- Job: a sleeve over the fixed half of a prosthetic hand's wrist coupling. It covers the metal and gives the user's other hand a hold while the prosthesis is turned or taken off.
- Datum: the forearm end of the coupling's fixed ring, on its axis.
- The fixed ring is 50 mm in diameter and 24 mm long. The sleeve must stay fast on it and leave its first 5 mm bare.
- The turning half has a neck of 45 mm diameter from 24.5 mm on, and a rim of 51 mm diameter from 27.5 mm on. The sleeve must touch neither.
- Load: hand torque only, about 0.5 N m at each click of the coupling.
- Sweat, dust, splashes and wet fingers.
- 150 a year.

Grip and a clean fit over a bought ring are the whole task. The sleeve is PA12, powder printed, because 72 grip blocks would need a mould with several slides, which 150 a year do not repay.

The bore is 50.4 mm, so 0.2 mm a side is left for adhesive. It is 19 mm deep and ends at a 1 mm lip, which sits on the fixed ring's end face and sets the sleeve's height. The lip's opening is 46.2 mm, which clears the turning neck by 0.6 mm a side. Its top is 2.5 mm short of the rim.

The wall is 1.1 mm, since the metal ring behind it carries the load. Three rows of 24 blocks stand on it. The middle row is shifted by half a pitch, so a finger finds an edge wherever it lies. The outer rows stand 1.5 mm proud and the middle row 0.9 mm, with 0.7 mm chamfers against sharp edges.

The model, in FreeCAD:

```python
"""Wrist ring. A grip with three staggered rows of blocks.

z = 0 is the sleeve's forearm end, 5 mm above that of the fixed ring; z runs toward the hand.
"""

import FreeCAD as App
import Part
from FreeCAD import Vector

PRINT_PLAY = 0.3
SEAM_GAP = 0.2
SOCKET_D = 50
RING_LIP = 1
RING_L = 19
RING_D = 52.6
TREAD_D = 55.6
TREADS = 24
TREAD_W = 4.2
TREAD_L = 6.5
NECK_D = 45

ORIGIN = Vector(0, 0, 0)
Z_AXIS = Vector(0, 0, 1)

tread = Part.makeBox(2.4, TREAD_W, TREAD_L, Vector(-2.4, -TREAD_W / 2, -TREAD_L / 2))
tread = tread.makeChamfer(0.7, [e for e in tread.Edges if e.CenterOfMass.x > -0.01])

treads = []
for z, diameter, start in ((TREAD_L / 2, TREAD_D, 0), (RING_L / 2, TREAD_D - 1.2, 180 / TREADS), (RING_L - TREAD_L / 2, TREAD_D, 0)):
    block = tread.translated(Vector(diameter / 2, 0, z))
    for i in range(TREADS):
        treads.append(block.rotated(ORIGIN, Z_AXIS, start + i * 360 / TREADS))

# Turned so that the cylinder's seam lies under blocks in all three rows
ring = Part.makeCylinder(RING_D / 2, RING_L + RING_LIP).rotated(ORIGIN, Z_AXIS, 90 / TREADS)
ring = ring.multiFuse(treads).removeSplitter()
ring = ring.cut(Part.makeCylinder(SOCKET_D / 2 + SEAM_GAP, RING_L))
ring = ring.cut(Part.makeCylinder(NECK_D / 2 + 2 * PRINT_PLAY, RING_L + 2 * RING_LIP))

result = ring
Part.show(result)
```
